- Job: hold a cap on the end of a thin sleeve, so that the cap can act as the sleeve's end stop.
- Sleeve end: 7.8 mm outside, 6.2 mm inside, with a 2.1 mm cross hole.
- Cap: slips over it with a 7.9 mm socket; 10.5 mm outside, and to stay smooth there.
- A 5.95 mm rod slides inside the sleeve, guided by a 6 mm bore in the cap. A guide pin in slots further down keeps rod and sleeve from turning on each other. In line with the cross hole the rod has a keyway 2.1 mm wide, its floor 2.3 mm from the axis. The key pin must not touch the rod.
- Load along the sleeve: 1.1 N from a spring at rest. If the sleeve is pushed up 21.5 mm by hand and let go, the spring (up to 2.6 N) drives it back, and the pin takes the blow.
- To be removable. 600 a year.

There is only 1.3 mm of cap wall to hold a thread. The pin's chamfer and its domed end leave 0.93 mm of full thread: 2.7 turns of M3 x 0.35, where the coarse 0.5 pitch would get 1.9. The threaded part is 1.35 mm long, up to the crown of its end, which is a dome of 5.25 mm radius, the same as the cap's. It is nowhere proud, though along the cap its rim lies 0.22 mm deep. A flat end with a chamfer is flush only in the middle: at the sides its edge stands up to 0.16 mm proud, where the cap is to stay smooth.

A 2 mm dog carries the load. It stays at full diameter for 0.8 mm, the whole thickness of the sleeve's wall, so the blow lands on all of it. The spring's stroke puts in about 1.85 N × 21.5 mm = 40 mJ. In 303 the dog's 3.1 mm² begins to yield in shear at about 440 N, so the cap and the acetal bush on which it lands must give 2 × 40 / 440 = 0.18 mm. They don't: cap and bush meet on 25 mm², and the bush is 15 mm high, of acetal with a modulus of 2800 MPa, so it gives 440 / 25 / 2800 × 15 = 0.09 mm at most, and the aluminium cap hardly anything. A dog of 303 can bend, so this pin is of 17-4 PH, aged to H1025. Its dog holds to about 1800 N, for which 2 × 40 / 1800 = 0.04 mm is enough; even spread over the bush's whole 97 mm², that force squeezes it by 1800 / 97 / 2800 × 12.5 = 0.08 mm. What the blow does to the softer hole in the sleeve is still open: let a first sleeve go from full height some twenty times, and look for a bent dog or a stretched hole, before the batch is made.

Past the wall the point tapers from 2 to 1 mm. It clears the flanks by more than 0.2 mm. The dog is 1.3 mm long and ends 0.3 mm above the keyway's floor. The cap's play on the sleeve (0.05 mm) and the rod's in the cap (0.025 mm) leave 0.225 mm of that. A dog of 1.5 mm keeps only 0.025 mm, less than a turning tolerance of ±0.05 mm, and can touch the rod.

It is turned from 17-4 PH bar, bought already aged, which cuts more slowly than 303. Its 1.5 mm hexagon socket is only 0.8 mm deep from the dome's crown, and 0.73 mm at its corners, because the body is so short. Threadlocker keeps it in.

The model, in FreeCAD:

```python
"""Key pin. A dog-point screw that holds the cap on the sleeve; it has more play in the keyway than the guide pin in its slots, and takes no torque. z = 0 is the sleeve's outside, 3.9 mm from its axis, and z points outward."""

import math

import FreeCAD as App
import Part
from FreeCAD import Vector

UP = Vector(0, 0, 1)
DOWN = Vector(0, 0, -1)

SPIGOT_D = 7.8
SLEEVE_CAP_D = 10.5
KEY_D = 3
KEY_L = (SLEEVE_CAP_D - SPIGOT_D) / 2
KEY_DOG, KEY_DOG_L, KEY_HEX, KEY_HEX_DEPTH = 2, 1.3, 1.5, 0.8  # its point passes through the sleeve into the keyway, and stays 0.3 off the floor
KEY_LAND, KEY_POINT = 0.8, 1  # past the sleeve's wall the point tapers, clear of the keyway's flanks


def hexagon(flats, z):
    radius = flats / 2 / math.cos(math.pi / 6)
    corners = [Vector(radius * math.cos(i * math.pi / 3), radius * math.sin(i * math.pi / 3), z) for i in range(6)]
    return Part.Face(Part.makePolygon(corners + corners[:1]))


def turned(profile):
    """Revolves a profile of (diameter, z) about z."""
    closed = [(0, profile[0][1])] + profile + [(0, profile[-1][1])]
    points = [Vector(d / 2, 0, z) for d, z in closed]
    face = Part.Face(Part.makePolygon(points + points[:1]))
    return face.revolve(Vector(0, 0, 0), UP, 360)


def key_pilot(top, flats, depth):
    """The hole from which a hexagon socket is broached, with room for the chips."""
    d = flats + 0.05
    bottom = top - (depth + 0.2)
    hole = Part.makeCylinder(d / 2, depth + 0.2, Vector(0, 0, top), DOWN)
    tip = Part.makeCone(d / 2, 0, 0.3 * d, Vector(0, 0, bottom), DOWN)
    return hole.fuse(tip)


def key_socket(screw, top, flats, depth):
    """Cuts a hexagon socket into the end of a screw."""
    screw = screw.cut(key_pilot(top, flats, depth))
    return screw.cut(hexagon(flats, top - depth).extrude(UP * depth))


def barrel(d, low, high, edge=0.3):
    """Profile of a cylinder with both edges chamfered."""
    return [(d - 2 * edge, low), (d, low + edge), (d, high - edge), (d - 2 * edge, high)]


# Of 17-4 PH, aged to H1025: a dog of 303 can bend when the sleeve is let go
KEY_PIN = [(KEY_POINT, -KEY_DOG_L), (KEY_DOG, -KEY_LAND), (KEY_DOG, 0), *barrel(KEY_D, 0, KEY_L, 0.2)[:2], (KEY_D, KEY_L)]

pin = turned(KEY_PIN)
pin = key_socket(pin, KEY_L, KEY_HEX, KEY_HEX_DEPTH)
# domes the end to the cap's radius, about the sleeve's axis
pin = pin.common(Part.makeSphere(SLEEVE_CAP_D / 2, Vector(0, 0, -SPIGOT_D / 2)))

result = pin.removeSplitter()
Part.show(result)
```
